Waiters drop used cutlery into a container at the end of a cart's top shelf, and carry it off to the dishwasher. Heights count from the top of the shelf's edge.

- The edge is about 12 mm wide at the top. Its outer face is nearly upright and 38 mm high; its inner face slopes 5° down to the deck at -17 mm.
- The container hangs outside the shelf and may reach 32 mm in over the deck.
- The shelf's raised corners leave 306 mm between them at -38 mm, widening to 308 mm at +14 mm.
- The handle passes overhead at +50 mm, and the container must come out beneath it.
- Holds at least 7 litres as it hangs, and 40 N of cutlery.
- Comes off with one hand movement, without tools, and cannot slide off sideways.
- Washed hot every day. 20,000 a year.

Hanging by its own weight needs no latch. A hook 274 mm wide drops over the shelf's edge; its cross ribs rest on top, and its lip catches about 10 mm behind. A short lift frees it, well below the handle.

The bin is injection moulded in PP with 2.5 mm walls. A deep core needs taper, here 4° a side. Hung up, the bin tilts by the same 4° until its inner wall hangs upright against the shelf. That wall therefore has no step, while the other three step in by 3 mm under a 22 mm collar.

The rim is 194 x 306 mm and the depth 166 mm. Inside, the mean size of 175 x 284 mm over 163.5 mm gives 8.1 litres. The tilt lowers the outer edge by 13 mm and costs about 0.4 litre, which leaves 7.7.

CAD program (FreeCAD, mm):

```python
"""Cutlery bin, drawn before it tilts. Its rim is at z = 0, which hangs 17 mm above the top of the shelf's edge."""

from math import radians, tan
import FreeCAD as App
import Part
from FreeCAD import Vector

core_draft = 0.6
deck_z = 21
rim_h, rim_w, rim_draft = 38, 14, 5
wall = 3
rib_t = 2.2
cutlery_depth, cutlery_collar, cutlery_taper = 166, 22, 4
bin_l, bin_w, bin_step = 194, 306, 3
bin_r, collar_r, bin_above_rim = 14, 7, 17
hook_l, hook_w, hook_h = 30, 274, 28
hook_beads, bead_w, bead_h = (7, 14, 27), 3, 1.5
bin_wall = 2.5
hook_bays = 5


def tapered_block(x, length, width, depth, taper):
    """A block hanging from z = 0, centred on x, that narrows downward."""
    l, w = length / 2, width / 2
    d = depth * tan(radians(taper))
    block = Part.makeWedge(-l, 0, -w, -w + d, -l + d, l, depth, w, w - d, l - d)
    return block.rotated(Vector(0, 0, 0), Vector(1, 0, 0), -90).translated(Vector(x, 0, 0))


def tub(step, inset, depth, taper):
    """A tapered block under a bin's rim; the wall toward the cart, at x = 0, has no step."""
    form = tapered_block(
        (bin_l - step) / 2,
        bin_l - step - 2 * inset,
        bin_w - 2 * step - 2 * inset,
        depth - inset,
        taper,
    )
    if step:
        return form.makeFillet(bin_r - inset, [e for e in form.Edges if e.BoundBox.ZMin < -1])
    return form.makeFillet(collar_r - inset, [e for e in form.Edges if e.BoundBox.ZLength > 1])


def hook_bead(x):
    """A round-ended bead along y, with sloping sides."""
    r, end = bead_w / 2, (hook_w - 4 - bead_w) / 2
    top_r = r - bead_h * tan(radians(25))
    profile = Part.makePolygon([
        Vector(-r, -end, 0),
        Vector(r, -end, 0),
        Vector(top_r, -end, bead_h),
        Vector(-top_r, -end, bead_h),
        Vector(-r, -end, 0),
    ])
    bar = Part.Face(profile).extrude(Vector(0, 2 * end, 0))
    cap = Part.makeCone(r, top_r, bead_h, Vector(0, end, 0), Vector(0, 0, 1), 180)
    other_cap = cap.rotated(Vector(0, 0, 0), Vector(0, 0, 1), 180)
    return bar.multiFuse([cap, other_cap]).removeSplitter().translated(Vector(x, 0, 0))


def bin_hook(tilt):
    """A channel along the rim. Its cross ribs sit on the shelf's rim and catch behind it."""
    bay, root = (hook_w - 2 * wall + rib_t) / hook_bays, bin_wall - 0.2
    catch = -rim_w + (rim_h - deck_z) * tan(radians(rim_draft))
    hook = tapered_block((root - hook_l) / 2, hook_l + root, hook_w, hook_h, core_draft)
    pocket = tapered_block(
        wall, 2 * hook_l, bay - rib_t, hook_h - bin_wall, core_draft
    ).rotated(Vector(0, 0, 0), Vector(1, 0, 0), 180)
    bays = [  # bays between the ribs
        pocket.translated(Vector(0, (i - (hook_bays - 1) / 2) * bay, -hook_h))
        for i in range(hook_bays)
    ]
    profile = Part.makePolygon([
        Vector(catch, -hook_w, -bin_above_rim),
        Vector(catch - hook_h * tan(radians(rim_draft)), -hook_w, -bin_above_rim - hook_h),
        Vector(hook_l, -hook_w, -bin_above_rim - hook_h),
        Vector(hook_l, -hook_w, -bin_above_rim),
        Vector(catch, -hook_w, -bin_above_rim),
    ])
    rim = (
        Part.Face(profile)
        .extrude(Vector(0, 2 * hook_w, 0))
        .rotated(Vector(0, 0, 0), Vector(0, -1, 0), tilt)
    )
    beads = [hook_bead(-x) for x in hook_beads]
    return hook.cut(bays).cut(rim).multiFuse(beads)


depth = cutlery_depth
collar = cutlery_collar
taper = cutlery_taper

result = (
    tub(0, 0, collar, taper)
    .fuse(tub(bin_step, 0, depth, taper))
    .fuse(bin_hook(taper))
    .cut(tub(0, bin_wall, collar, taper))
    .cut(tub(bin_step, bin_wall, depth, taper))
    .removeSplitter()
)
Part.show(result)
```
